Reflectors for a pallet lift's light beams hang from a horizontal rail above the deck. Two upright posts carry that rail.

- Lower end: a holder on the deck's side frame, 36 mm long, bore 14.1 mm, with one M6 set screw.
- Upper end: a clamp 25 mm long with the same bore and screw, its middle 182 mm above the holder's middle.
- The rail with its reflectors weighs about 3.3 kg and runs 18 mm beside the posts.
- Heights are set on site by sliding the clamps, and a brush of the hand must not shift the beams.
- Indoor hall, no repainting.
- 80 a year.

The two bores settle the diameter at 14 mm; what remains is length, surface and stiffness. The post is 222 mm long, 20 mm past the middle of both holder and clamp. It therefore shows 2 mm below the holder and 7.5 mm above the clamp, so both grip over their whole length.

Cold-drawn stainless 304 is used bare. A paint or zinc layer would be scored each time the clamp slides, and would break under the set screws.

Stiffness is ample: a 10 N push at the clamp bends one post by 10 x 182³ / (3 x 193,000 x 1,886) = 0.06 mm. The bright bar is cut to length, given 0.5 mm chamfers so that it enters the bores easily, and passivated.

The part in CadQuery (millimetres):

```python
"""Inner post."""

import cadquery as cq

UPPER_LEVEL = 720
ROLLER_D = 60
UPPER_AXIS = UPPER_LEVEL - ROLLER_D / 2
LEAD_IN = 0.5
ROD_D = 14
INNER_HOLDER_Z = 40
INNER_RAIL_Z = 912
ROD_PAST = 20  # a post stands this far out of the middle of its holder and of its clamp
d = ROD_D
length = INNER_RAIL_Z - UPPER_AXIS - INNER_HOLDER_Z + 2 * ROD_PAST

result = (
    cq.Workplane("XY")
    .circle(d / 2)
    .extrude(length)
    .edges("%CIRCLE")
    .chamfer(LEAD_IN)
)
```
